This is the end of an air hose that the user plugs into a pump unit. Depths run from the socket's outer face.
- Socket mouth: 9.2 mm bore to 17.2 deep. Then a cone from 7.9 to 7.1 mm, and a smooth 7.1 mm bore from 18.7 to the floor at 26.9.
- Two sprung acetal tongues, 9 mm long, 5.2 mm wide and 1.2 mm thick, opposite each other, carry flat hooks 7.9 mm apart. The hooks' catching faces are 14.2 deep and look toward the floor.
- Seal: a nitrile O-ring, 4.5 mm inside, 1.5 mm cord.
- Hose: soft PVC, 4 mm bore, 7 mm outside.
- It must latch at any angle of roll and turn with the hose.
- It holds against a 12 N pull and comes out by hand below 40 N, with no button to press.
- Air: up to 1 bar.
- Used daily by weak hands.
- Volume: 20,000 a year.

Latching at any roll means a round shape throughout. Acetal is tough and stands daily use, but the hooks are acetal too, and like on like rubs harder and wears faster than on another plastic.

A bead 8.9 mm across runs all round the shank. It passes hooks 7.9 mm apart, so each catches it by about 0.5 mm. The front ramp is 25° for easy entry. The rear ramp is 45°, so a firm pull spreads the tongues without a button. I estimate release at 22 to 30 N with friction of 0.2 to 0.3, to be tested; the air adds only 0.1 x 39.6 mm² = 4 N. Acetal on acetal can reach 0.4. The pull meets the hooks 1 mm inside the tongues' neutral line and bends them inward, so release grows as k / (9 / 3 - k x 1 / 2), where k is 1.3 / 0.7 at 0.3 and 1.4 / 0.6 at 0.4. At 0.4 it is 30 x 1.273 / 0.897 = 43 N, over the limit of 40 N. So the plug must be moulded in PBT, which slides better on acetal; the test must show that friction then stays at 0.3 or less, and release within 30 N.

The O-ring sits 23.9 mm deep, well inside the smooth bore. Its groove is 4.7 mm across and 2.1 mm wide, which leaves 1.2 mm for a 1.5 mm cord: a squeeze of one fifth. A guide of nearly 9 mm diameter steadies the plug in the mouth.

Outside, a 12 mm flange stops the plug, and a waisted grip gives the fingers a hold. A 10 mm barb takes the hose. Two pins meet in the straight 2.4 mm airway.

CAD program (FreeCAD, mm):

```python
"""Hose plug. Round throughout: it latches at any roll, and swivels with the hose.

z points out of the socket, whose outer face is at z = 1.3.
"""

import math
import FreeCAD as App
import Part
from FreeCAD import Vector

LEAD_IN = 0.4
LONG_BARB = (4, 10)
BARB_STEM, BARB_CREST = 0.4, 1  # over the tube's bore
BARB_WALL = 0.8
COUPLING_PLAY = 0.12
COUPLING_MOUTH, COUPLING_INSIDE = 1.3, -3.9  # the socket's outer face, and the root of its tongues
COUPLING_BORE = 7.1
COUPLING_FLOOR = -25.6
MOUTH_BORE, HOOK_BORE, SEAL_LEAD_IN = 9.2, 7.9, 1.5  # the O-ring clears the hooks
TONGUE_L = 9
TONGUE_TIP = COUPLING_INSIDE - TONGUE_L
CATCH_H, CATCH_LAND, CATCH_PLAY = 0.6, 0.5, 0.2  # a bead all round the plug
CATCH_IN, CATCH_OUT = 25, 45  # ramps, degrees
ORING_Z = -22.6
GROOVE_D = 4.7
GROOVE_W = 2.1
GRIP_R, GRIP_L, GRIP_FLANGE = 5, 12, (6, 1.6)  # the flange's radius and thickness


def turned(profile):
    """A solid about z from its half section (r, z)."""
    points = [Vector(r, 0, z) for r, z in profile]
    face = Part.Face(Part.makePolygon(points + [points[0]]))
    return face.revolve(Vector(0, 0, 0), Vector(0, 0, 1), 360)


def barb_profile(size):
    """(r, z) from the shoulder to the tip."""
    bore, long = size
    stem, crest = (bore + BARB_STEM) / 2, (bore + BARB_CREST) / 2
    return [(stem, 0), (stem, 0.55 * long), (crest, 0.55 * long + 0.3), (bore / 2, long)]


def airway(size):
    return size[0] / 2 - BARB_WALL


nose, shank, guide = (bore / 2 - COUPLING_PLAY for bore in (COUPLING_BORE, HOOK_BORE, MOUTH_BORE))
tip, back, bead, (flange, thick) = COUPLING_FLOOR + 0.5, COUPLING_MOUTH + GRIP_L, shank + CATCH_H, GRIP_FLANGE
low, high = ORING_Z - GROOVE_W / 2, ORING_Z + GROOVE_W / 2
heel = TONGUE_TIP - CATCH_PLAY
crest = heel - CATCH_H / math.tan(math.radians(CATCH_OUT))
toe = crest - CATCH_LAND - (bead - nose) / math.tan(math.radians(CATCH_IN))
inner = airway(LONG_BARB)
barb = [(r, back + z) for r, z in barb_profile(LONG_BARB)]

result = turned([(inner, tip), (nose - LEAD_IN, tip), (nose, tip + LEAD_IN), (nose, low), (GROOVE_D / 2, low), (GROOVE_D / 2, high), (nose, high),
                 (nose, toe), (bead, crest - CATCH_LAND), (bead, crest), (shank, heel), (shank, COUPLING_INSIDE), (guide, COUPLING_INSIDE + SEAL_LEAD_IN),
                 (guide, COUPLING_MOUTH), (flange, COUPLING_MOUTH + 0.05), (flange, COUPLING_MOUTH + thick), (GRIP_R, COUPLING_MOUTH + thick + LEAD_IN),
                 (GRIP_R - 0.8, back - GRIP_L / 2), (GRIP_R, back - 2), (GRIP_R, back - 0.1), *barb, (inner, back + LONG_BARB[1])])
Part.show(result)
```
